For a toy robot's left leg we need 200,000 inner thigh halves a year; sizes are in mm, back from the robot's centre, up from the floor, and inward from the leg's mid-plane, where the outer half is screwed on at (1.2, 132) and (0, 158.5) with seats 4.6 outward. The thigh hangs on a 4 shaft at (7, 156), beside a pelvis face 12.3 inward, and must hold a link's eye, 7.2 across and 6 wide, in line until that shaft is pushed in; at the knee (2, 97) a 5 peg enters from a cheek 14.9 inward. A second link, pivoted at (-7, 153), passes inward through this half with a 7 hub and a fork 9.1 x 5.9 at (0, 143.5), swinging 13.3 degrees forward and 11.5 back while the thigh swings 16 and 13.6; this half must end that stride when a stalled drive pushes the foot with 8 N, and let two 0.9 leads through. Both links, 5 deep and 6 wide, swing alike and run down inside the thigh and out past the knee, to pins at (13, 43) and (-1, 40).

The window for the second link settles this shape. I draw it from the hub and fork as the thigh sees them at both ends of the stride: its top then stops the hub, and its lowest corner the fork. A rim 1.6 mm thick backs that edge from 7 mm inward to the skin. Contact so near the pelvis keeps the lever on the link's shaft short. One corner of the window is drawn out for the leads.

Three stepped fingers stand round the hip. They centre the loose eye, so the shaft finds its bore; their steps tie them to the bored post between them, whose face 3.2 mm inward keeps the eye off the wall. A 7.2 mm boss reaches to 12.3 mm and bears on the pelvis, while the shell round it stays at 11.9 mm.

At the knee an 11.5 mm lug stops 0.2 mm short of the cheek and is bored 5.2 mm for the peg. The half is moulded in ABS with 1.6 mm walls, and its two bosses take the screws from the outer side.

The part in CadQuery (millimetres):

```python
"""Left thigh inner."""

import math
import cadquery as cq

WALL = 1.6
DRAFT, RIB_DRAFT, SKIN_DRAFT = 1, 0.6, 1.5
SHUT_DRAFT = 3  # the edge of a notch, along which cavity and core shut on each other
RIB = 1.2
PLAY = 0.2  # on the diameter of a moulded pivot
LEAD_IN = 0.5  # the chamfer at the mouth of a bore or fork
FAR = 45  # beyond every shell
PILOT_D = 1.6
PILOT_L = 16.5
BOSS_D = 4.5
SPIGOT_D = 4.1
PELVIS_SIDE = 18.7
ROCKER_LOW_Z = 143
LEG_X = 31
HIP = (7, 156)
KNEE = (2, 97)
FRONT_HIP = (-7, 153)
SHAFT_D = 4
SHAFT_PLAY = 0.15
LINK_W = 6
HIP_EYE_D = 7.2
EYE_FINGERS = (93, 208, 338)  # round the rear link's upper eye
FORK_W = 9.1
FORK_H = 5.9
FORK_RISE = 0.5
FORK_HUB_D = 7
THIGH_SWING, LINK_SWING, STOP_DEPTH = (-16, 13.55), (-13.3, 11.45), 7  # at full stride the rim of the thigh's window, so far inward, meets the front link
THIGH = ((93.5, -13.8, 15, 15, 4), (98, -15.2, 17, 15.7, 3.8), (110, -15.7, 19, 16, 3.4), (126, -16.3, 20, 15.8, 3.1),
         (135, -16.3, 20, 15.6, 3), (144, -16, 19.5, 15.2, 2.9), (153, -14.8, 18, 14.6, 2.8), (160, -12, 15, 13, 2.7),
         (164, -7, 10.5, 9, 2.4), (165.8, -1, 5, 3.5, 2))
HIP_SCOOP, HIP_SCOOP_H = ((-30, 137), (-12, 132, 20), (24, 132.5, 20), (35, 140), (35, 175), (-30, 175)), 11.9  # where the pelvis lies against the thigh
THIGH_SCREWS, LEG_SEAT = ((1.2, 132), (0, 158.5)), 4.6  # where the outer half is screwed on, and how far outward the bosses end
LEAD_WINDOW = ((12, 143.5, 1.5), (12, 151, 1.5), (-1, 151, 2))  # the part of that window by which the motor lead leaves
KNEE_CHEEK_R = 8.5
KNEE_CHEEK_IN = 14.9
KNEE_LUG_D = 11.5
LEG_PEG_D = 5
KNEE_LIP = (-11.6, -10.2, 87.6, 94.5)
KNEE_LIP_DEPTH = 8.6
sin, cos, tan = (lambda a, f=f: f(math.radians(a)) for f in (math.sin, math.cos, math.tan))


def swung(point, about, angle):
    a, b = point[0] - about[0], point[1] - about[1]
    return about[0] + a * cos(angle) - b * sin(angle), about[1] + a * sin(angle) + b * cos(angle), *point[2:]


SHAFT_BORE = SHAFT_D + SHAFT_PLAY
FORK_MIDDLE = (0, ROCKER_LOW_Z + FORK_RISE)
EYE_FACE = LINK_W / 2 + 0.2


def spot(a, b, h=0):
    """The place (a, b) on the parting, moved inward (to -x) by h."""
    return cq.Vector(-h, a, b)


def post(at, d, h0, h1, draft=0):
    """A round post or hole, d across at h0, that widens toward h1 by its draft."""
    start, direction, length = spot(*at, h0), cq.Vector(h0 - h1, 0, 0), abs(h1 - h0)
    if draft:
        return cq.Solid.makeCone(d / 2, d / 2 + length * tan(draft), length, start, direction)
    return cq.Solid.makeCylinder(d / 2, length, start, direction)


def outline(corners, h=0, inset=0):
    """A closed wire through corners (a, b) or (a, b, radius), moved in by inset."""
    points = [cq.Vector(c[0], c[1]) for c in corners]
    turn = math.copysign(1, sum(p.cross(q).z for p, q in zip(points, points[1:] + points[:1])))
    runs = []
    for k, corner in enumerate(corners):
        into = (points[k] - points[k - 1]).normalized()
        out = (points[(k + 1) % len(points)] - points[k]).normalized()
        bend = math.atan2(into.cross(out).z, into.dot(out))
        left = cq.Vector(-(into + out).y, (into + out).x).normalized()
        tip = points[k] + left * (turn * inset / math.cos(bend / 2))
        if len(corner) > 2:
            r = max(corner[2] - inset * turn * math.copysign(1, bend), 0.2)
            leg = r * abs(math.tan(bend / 2))
            run = [tip - into * leg, tip + left * math.copysign(r / math.cos(bend / 2) - r, bend), tip + out * leg]
        else:
            run = [tip]
        runs.append([(p.x, p.y) for p in run])
    path = cq.Workplane("YZ", origin=(-h, 0, 0)).moveTo(*runs[0][0])
    for k, run in enumerate(runs):
        if k:
            path = path.lineTo(*run[0])
        if len(run) > 1:
            path = path.threePointArc(run[1], run[2])
    return path.close().val()


def slab(corners, h0, h1, draft, inset=0):
    """An outline drawn from h0 to h1; it widens by its draft."""
    return cq.Solid.makeLoft([outline(corners, h0, inset), outline(corners, h1, inset - abs(h1 - h0) * tan(draft))], True)


def box(a0, a1, b0, b1):
    return (a0, b0), (a1, b0), (a1, b1), (a0, b1)


def group(*solids):
    return cq.Workplane().newObject(solids)


def smooth(xs, values):
    """A curve through the values that never overshoots them."""
    rates = [(v - u) / (b - a) for a, b, u, v in zip(xs, xs[1:], values, values[1:])]
    slopes = [rates[0], *(2 * p * q / (p + q) if p * q > 0 else 0 for p, q in zip(rates, rates[1:])), rates[-1]]

    def value(x):
        k = min(max(sum(a <= x for a in xs) - 1, 0), len(xs) - 2)
        h = xs[k + 1] - xs[k]
        t = min(max((x - xs[k]) / h, 0), 1)
        return (1 + 2 * t) * (1 - t) ** 2 * values[k] + t * (1 - t) ** 2 * h * slopes[k] + t * t * (3 - 2 * t) * values[k + 1] + t * t * (t - 1) * h * slopes[k + 1]
    return value


def profile(rows, inset=0):
    """For a body of rows: its two edges on the parting, its depth and its fullness, at any z."""
    zs = [r[0] for r in rows]
    low, high, deep, full = (smooth(zs, [sign * r[k] for r in rows]) for k, sign in ((1, -1), (2, 1), (3, 1), (4, 1)))

    def inside(f, z):
        return (min if inset > 0 else max)(f(z + inset * sin(t)) - inset * cos(t) for t in range(-90, 91, 6))
    return lambda z: (-inside(low, z), inside(high, z), inside(deep, z), full(z))


def depth(rows, at, inset=0):
    """How far a body's skin lies from the parting at that place."""
    a0, a1, deep, n = profile(rows, inset)(at[1])
    return deep * max(1 - abs((2 * at[0] - a0 - a1) / (a1 - a0)) ** n, 0) ** (1 / n)


def hull(rows, inset=0, sections=18):
    """Half of a smooth body lofted along z, moved in by inset. Its sides and ends lean in from the parting. A room runs past the lower end."""
    shape, past = profile(rows, inset), 0.6
    z0, z1 = rows[0][0] - abs(inset), rows[-1][0] - inset
    fine = [(z, *shape(z)) for z in (z0 + (z1 - z0) * k / 120 for k in range(121))]
    run = [0]
    for p, q in zip(fine, fine[1:]):
        run.append(run[-1] + math.hypot(q[0] - p[0], max(abs(v - u) for u, v in zip(p[1:4], q[1:4]))))
    height, wires = smooth(run, [f[0] for f in fine]), []
    for k in range(sections):
        z = height(run[-1] * k / (sections - 1))
        a0, a1, deep, n = shape(z)
        half, tilt, points = (a1 - a0) / 2, tan(DRAFT) * (1 - 2 * k / (sections - 1)), []
        for t in range(0, 181, 10):
            r = (abs(cos(t)) ** n + abs(sin(t)) ** n) ** (-1 / n)
            h = (deep + past) * r * sin(t) - past
            points.append(spot((a0 + a1) / 2 + (half - h * tan(SKIN_DRAFT)) * r * cos(t), z + tilt * h, h))
        ends = [spot(-tan(SKIN_DRAFT), s * tilt, s) * ((deep + past) * math.pi / 18) for s in (1, -1)]
        curve = cq.Edge.makeSpline(points, tangents=ends, parameters=list(range(19)), scale=False)
        wires.append(cq.Wire.assembleEdges([curve, cq.Edge.makeLine(points[-1], points[0])]))
    # Rooms reach a little past the parting, skins end on it.
    beyond = cq.Workplane(origin=(0.3 if inset > 0 else 0, 0, 130)).box(10, 100, 200, centered=(False, True, True))
    return cq.Workplane(obj=cq.Solid.makeLoft(wires)).cut(beyond)


def lead_in(at, d, mouth):
    """The chamfer of a bore whose mouth looks inward."""
    return post(at, d - 0.2, mouth - (LEAD_IN + 0.1), mouth + 0.1, 45)


def thigh_form(inset=0):
    knee_recess = post(KNEE, 2 * (KNEE_CHEEK_R + 1 + inset), KNEE_CHEEK_IN - 0.2 - inset, FAR, DRAFT)
    return hull(THIGH, inset).cut(group(knee_recess, slab(HIP_SCOOP, HIP_SCOOP_H - inset, 18, 35, -inset)))


def thigh_shell(*inside):
    ledge = slab(box(-18, KNEE_LIP[1] + 0.1, 91, KNEE_LIP[3] + 0.7), -1, FAR, RIB_DRAFT)  # carries the lip that closes the knee's gap
    room = thigh_form(WALL).cut(group(post(HIP, HIP_EYE_D, EYE_FACE, FAR, RIB_DRAFT), ledge, *inside))
    knee_lug = post(KNEE, KNEE_LUG_D, KNEE_CHEEK_IN - 0.2 - WALL, KNEE_CHEEK_IN - 0.2)
    knee_lip = slab(box(*KNEE_LIP), 0, KNEE_LIP_DEPTH, -RIB_DRAFT)
    # The rear link swings into the back of the knee.
    notch = slab(box(10, 22, 90, 101.4), LINK_W / 2 + 0.4, -1, SHUT_DRAFT)
    hip_eye = post(HIP, SHAFT_BORE, LINK_W / 2, 20, RIB_DRAFT)
    mouth = lead_in(HIP, SHAFT_BORE + 0.2, LEG_X - PELVIS_SIDE)
    return (
        thigh_form()
        .cut(room)
        .union(group(knee_lug, knee_lip))
        .cut(group(notch))
        .union(group(post(HIP, HIP_EYE_D, HIP_SCOOP_H - 1, LEG_X - PELVIS_SIDE)))  # bears on the pelvis
        .cut(group(hip_eye, mouth, post(KNEE, LEG_PEG_D + PLAY, 0, 20)))
    )


def in_thigh(about, dy, dz, end, r):
    """A corner beside a point of the front link, as the thigh sees it at that end of the stride."""
    return swung(swung((about[0] + dy, about[1] + dz, r), FRONT_HIP, LINK_SWING[end]), HIP, -THIGH_SWING[end])


def thigh_window(wall=0):
    """The front link's eye and fork swing in it: its top stops the eye and its lowest corner the fork, close to the pelvis. With a wall, its rim."""
    hub, w, h = (size / 2 - STOP_DEPTH * tan(RIB_DRAFT) for size in (FORK_HUB_D, FORK_W, FORK_H))
    corners = (in_thigh(FRONT_HIP, hub + 0.4, hub, 1, hub), in_thigh(FRONT_HIP, -hub - 0.4, hub, 1, hub), in_thigh(FRONT_HIP, -hub - 2, 0, 0, 6),
               in_thigh(FORK_MIDDLE, -w - 0.6, -h, 0, 0.6), in_thigh(FORK_MIDDLE, w, -h, 0, 0.6), in_thigh(FORK_MIDDLE, w, h, 0, 2), *LEAD_WINDOW)
    if wall:
        return slab(corners, STOP_DEPTH, FAR, RIB_DRAFT, -wall)
    return slab(corners, STOP_DEPTH - 2, FAR, RIB_DRAFT, 2 * tan(RIB_DRAFT))


def make_left_thigh_inner():
    """Three fingers hold the rear link's eye in line with the hip's bore until the shaft comes."""
    def finger(r, angle):
        return [swung(c, HIP, angle) for c in box(HIP[0] + r, HIP[0] + HIP_EYE_D / 2 + 1.5, HIP[1] - RIB / 2, HIP[1] + RIB / 2)]

    fingers = [slab(finger(r, angle), h, FAR, RIB_DRAFT) for angle in EYE_FINGERS for r, h in ((HIP_EYE_D / 2 + 0.15, 0.5), (SHAFT_D / 2 + 1, EYE_FACE + 0.3))]
    bosses = [post(at, BOSS_D, -1, FAR, RIB_DRAFT) for at in THIGH_SCREWS]
    spigots = [post(at, SPIGOT_D, -LEG_SEAT, 0.5, RIB_DRAFT) for at in THIGH_SCREWS]
    # Pilot holes, cored down to the wall.
    pilots = [post(at, PILOT_D, -LEG_SEAT - 0.1, min(depth(THIGH, at, WALL + 0.6), PILOT_L - LEG_SEAT, HIP_SCOOP_H - WALL), -RIB_DRAFT)
              for at in THIGH_SCREWS]
    return (
        thigh_shell(*bosses, thigh_window(WALL), *fingers)
        .cut(group(thigh_window()))
        .union(group(*spigots))
        .cut(group(*pilots))
    )


result = make_left_thigh_inner()
```
